The cap closes the top of a sampler's head and holds the upper ends of its vertical guides. Datum: the head's centre line, the front rod's axis, and the walls' top edge.
- Two 8 mm rods, 9 mm left of centre, at 0 and 32 rearward; they end 2.1 mm below the datum edge.
- Rubber buffers on the rods need the space from 9 mm below that edge downward.
- Side walls 3 mm thick, inner faces 24 mm from centre, from -41 to 54.5; M3 holes at -16 and 42, 4.5 mm down.
- Back sheet, outer face at 56; M3 holes 19 mm either side of centre, 4.5 mm down.
- Front cover: outer face at -44, 56 mm wide.
- A belt idler's carrier hangs below, with M3 threads 19 mm right at 7.5 and 16.5. It must be drawn up from outside to tension the belt, with at least 43 N.
- Nothing may stand out on top.

This piece is lid, frame member and rod holder at once, so I mill it from one block of aluminium 6061-T6. A spigot 9 mm deep fits between the walls and squares them. Above it a 2 mm plate, 56 by 100 mm, covers the edges of walls, cover and back.

The rod seats are bored from below, 7.1 mm deep. That leaves 0.2 mm over the rods' ends, so they locate sideways without being pinched lengthwise, and 3.9 mm of roof. Both seats are cut in the same set-up as the spigot, because their position sets how parallel the rods stand.

Threads for the walls and the back go into the spigot's edges at half its depth, 7 mm long, clear of the seats. The tensioning screws pass through from the top. Their heads sink into counterbores 3 mm deep and end flush.

The part in build123d (millimetres):

```python
"""Head cap.

The constants are the sampler's stations: x = 0 on the head's centre line, y = 6 on the front rod's axis, z = 429 at the walls' top edge.
The finished part's origin lies on the centre line, 6 mm in front of the front rod's axis and 9 mm below the walls' top edge, at the spigot's underside.
x points right, y to the rear, z up.
"""

from build123d import *

BACK = (0, 1, 0)
DOWN = (0, 0, -1)
UP = (0, 0, 1)
SIDES = (-1, 1)
CLEAR = {2.5: 2.9, 3: 3.4, 4: 4.5, 5: 5.5}  # clearance holes
SPOT = {3: 6}
LEAD_IN = 0.4
SHEET, PLATE = 1.5, 3  # back sheet; side walls
ROD_D = 8
HEAD_W, HEAD_Y, HEAD_Z, HEAD_STEP = 28, (-38, 62), (64, 431), 211
COVER_T = 1
COVER_BEVEL = 8
SKIN_X = HEAD_W - COVER_T
WALL_X = SKIN_X - PLATE
WALL_Y, WALL_Z = (-35, HEAD_Y[1] - SHEET), (HEAD_Z[0] + COVER_BEVEL, HEAD_Z[1] - 2)
SHELF_TOP, CAP_LOW, Z_SEAT = 221, 420, 7.1
SHELF_MID, CAP_MID = (HEAD_STEP + SHELF_TOP) / 2, (CAP_LOW + WALL_Z[1]) / 2
WALL_SCREWS = [(22, SHELF_MID), (48, SHELF_MID), (-10, CAP_MID), (48, CAP_MID)]
BACK_SCREWS = [(s * 19, z) for s in SIDES for z in (SHELF_MID, CAP_MID)]
Z_ROD_X = -9
Z_RODS = (6, 38)
HANGER_SCREWS = [(19, 13.5), (19, 22.5)]
CAP_AT = (0, 0, CAP_LOW)


def at(point, way=UP, across=None):
    """A place whose z points that way."""
    return Location(Plane(origin=point, z_dir=way, x_dir=across))


def own(origin):
    """The stations, as seen from a piece's origin."""
    return Pos(-Vector(origin))


def plan(z):
    """Sketch in x and y; it is extruded upward."""
    return Plane.XY.offset(z).location


def about(half, middle=0):
    return (middle - half, middle + half)


def size(span):
    return abs(span[1] - span[0])


def pad(us, vs, radius=0, mode=Mode.ADD):
    """A rectangle in a sketch, from span to span."""
    with Locations((sum(us) / 2, sum(vs) / 2)):
        RectangleRounded(size(us), size(vs), radius, mode=mode) if radius else Rectangle(size(us), size(vs), mode=mode)


def slab(xs, ys, zs, mode=Mode.ADD):
    with Locations((sum(xs) / 2, sum(ys) / 2, sum(zs) / 2)):
        Box(size(xs), size(ys), size(zs), mode=mode)


def holes(face, points, d, depth, sink=None, spot=None):
    """Holes into the face that looks that way; sink: across a 90 degree countersink; spot: a counterbore's (d, depth)."""
    sunk = dict(align=(Align.CENTER, Align.CENTER, Align.MAX), mode=Mode.SUBTRACT)
    with Locations(*[at(p, face) for p in points]):
        Cylinder(d / 2, depth, **sunk)
        if sink:
            Cone(d / 2, sink / 2, (sink - d) / 2, **sunk)
        if spot:
            Cylinder(spot[0] / 2, spot[1], **sunk)


def seats(face, points, d, depth):
    """Reamed or bored holes with a lead-in."""
    holes(face, points, d, depth, sink=d + 2 * LEAD_IN)


def on_x(x, points):
    return [(x, y, z) for y, z in points]


def on_y(y, points):
    return [(x, y, z) for x, z in points]


def on_z(z, points):
    return [(x, y, z) for x, y in points]


def edge_threads(z):
    """Threads for the head's walls and back, at that height."""
    for s in SIDES:
        holes((s, 0, 0), on_x(s * WALL_X, [p for p in WALL_SCREWS if p[1] == z]), 3, 7)
    holes(BACK, on_y(WALL_Y[1], [p for p in BACK_SCREWS if p[1] == z]), 3, 7)


o, height = own(CAP_AT), HEAD_Z[1] - CAP_LOW
with BuildPart(o) as cap:
    with BuildSketch(o * plan(WALL_Z[1])):
        pad(about(HEAD_W), HEAD_Y, 2 * COVER_T)
    extrude(amount=HEAD_Z[1] - WALL_Z[1])
    slab(about(WALL_X), WALL_Y, (CAP_LOW, WALL_Z[1]))
    seats(DOWN, [(Z_ROD_X, y, CAP_LOW) for y in Z_RODS], ROD_D, Z_SEAT)
    holes(UP, on_z(HEAD_Z[1], HANGER_SCREWS), CLEAR[3], height, spot=(SPOT[3], 3))
    edge_threads(CAP_MID)

result = cap.part
```
